Equipment modules slide onto the deck of a quadcopter from the rear. This rail guides and holds down the outer edge of the right-hand one, and also hides the arm brackets' screw heads. Sizes are in mm from the aircraft's centre and the deck's top face.
- The module's body ends at x = 68.75. Below it a foot 4 thick reaches x = 72.75. The foot runs from y = -87 to 81.
- Two arm brackets lie under the 1.2 deck on the diagonals at ±45 degrees. Each has four button heads, 5.7 across and 1.7 high, at 119.5 and 132.5 from the centre and ±6 across, and a free M3 thread, 3.5 long and open below, at 126.
- Other screw heads start at x = 95, near y = ±12.5.
- Three pegs of the side wall, 2.7 across, stand 1.3 above the deck at x = 79 and y = -45, 0 and 45.
- Propellers sweep everything more than 166 from the centre.
- Load: a module pushed in or lifted by hand. Outdoor use, drizzle.
- 120 a year.

Little force acts here, but the shape has an undercut, hollows and two angled ears. Sintered PA12 makes that in one piece without a tool, which suits 120 a year.

The rail runs from x = 69 to 91 and is 8 mm high, clear of the screw heads at 95. An undercut 4 mm wide and 4.5 mm high takes the module's foot with 0.5 mm of play in height, and leaves a 3.5 mm thick lip above it.

Each end turns along the diagonal into an ear 30 mm wide that stops 150 mm out, 16 mm short of the propellers. Its pocket is 6 mm deep and clears the four button heads. A 9 mm boss in the middle takes one M3 x 10 screw into the free thread, with its head sunk 3.5 mm.

The underside is hollowed to a 2 mm skin to save weight and to clear the three pegs. The outer edge has a 5 mm bevel, and five 2.5 mm holes line the top.

The skin is not 2 mm everywhere: where the bevel runs into each ear, it leaves 1.4 mm beside the pocket's upper edge. That sets the pockets' width at 20 mm. At 23 mm only 0.35 mm would be left there, too thin to sinter soundly, and 20 mm still clears the button heads by 1.1 mm at the sides.

The part in CadQuery (millimetres):

```python
"""Right rail."""

import math
import cadquery as cq

CLEAR3 = 3.4
RAIL_IN, RAIL_OUT, RAIL_H, RAIL_EAR_R, RAIL_EAR_W, RAIL_SEAT = 69, 91, 8, 150, 30, 4.5
RAIL_BEVEL, RAIL_BLEND, RAIL_TIP_R, RAIL_SKIN, RAIL_HOLE_D, RAIL_HOLE_YS = 5, 20, 6, 2, 2.5, (-60, -30, 0, 30, 60)
UNDERCUT, UNDERCUT_H = 4, 4.5
PIVOT_R = 150
BRACKET_SCREWS, RAIL_SCREW = [(x, y) for x in (-30.5, -17.5) for y in (-6, 6)], (-24, 0)


def turned(x, y, angle):
    a = math.radians(angle)
    return x * math.cos(a) - y * math.sin(a), x * math.sin(a) + y * math.cos(a)


def block(x0, x1, y0, y1, z0, z1):
    return cq.Workplane().box(x1 - x0, y1 - y0, z1 - z0, centered=False).translate((x0, y0, z0))


tip, slant = [turned(RAIL_EAR_R, s * RAIL_EAR_W / 2, 45) for s in (-1, 1)], RAIL_EAR_W / 2 * math.sqrt(2)
half, ears = [(RAIL_OUT, RAIL_OUT - slant), *tip, (RAIL_IN, RAIL_IN + slant)], (-45, 45)
straight, hollow = half[0][1] - RAIL_BLEND * math.tan(math.radians(22.5)), RAIL_H - RAIL_SKIN
start, end = PIVOT_R + BRACKET_SCREWS[0][0] - 3.3, RAIL_EAR_R - RAIL_SKIN

part = (
    cq.Workplane()
    .polyline([(x, -y) for x, y in half[::-1]] + half)
    .close()
    .extrude(RAIL_H)
)
part = part.edges("|Z").filter(lambda e: e.Center().x > RAIL_OUT + 1).fillet(RAIL_TIP_R)
part = part.edges("|Z").filter(lambda e: abs(e.Center().y) < half[0][1] + 1).fillet(RAIL_BLEND)

# the outer edge's bevel, which runs out into the ears
bevel = (
    cq.Workplane(origin=(0, 0, RAIL_H - RAIL_BEVEL - 1))
    .center(RAIL_OUT + RAIL_BLEND, 0)
    .slot2D(2 * straight + 2 * (RAIL_BLEND - 1), 2 * (RAIL_BLEND - 1), 90)
    .extrude(RAIL_BEVEL + 2, taper=-45)
)
part = part.cut(bevel)
part = part.cut(block(RAIL_IN, RAIL_IN + UNDERCUT, -100, 100, 0, UNDERCUT_H))
part = part.cut(block(RAIL_IN + UNDERCUT + 1.5, RAIL_OUT - RAIL_BEVEL - 0.5, -70, 70, 0, hollow))  # hollow underside

pocket = (
    cq.Workplane()
    .box(end - start, RAIL_EAR_W - 10, hollow, centered=(True, True, False))  # leaves 1.4 of skin beside the bevel
    .edges("|Z")
    .fillet(4)
    .translate(((start + end) / 2, 0, 0))
)
for angle in ears:
    part = part.cut(pocket.rotate((0, 0, 0), (0, 0, 1), angle))

screws = [turned(PIVOT_R + RAIL_SCREW[0], RAIL_SCREW[1], angle) for angle in ears]
part = part.union(cq.Workplane().pushPoints(screws).circle(9 / 2).extrude(hollow))
result = (
    part.faces(">Z")
    .workplane(origin=(0, 0, RAIL_H))
    .pushPoints(screws)
    .cboreHole(CLEAR3, 6.2, RAIL_H - RAIL_SEAT)
    .pushPoints([(RAIL_IN + 9, y) for y in RAIL_HOLE_YS])
    .hole(RAIL_HOLE_D, RAIL_SKIN)
)
```
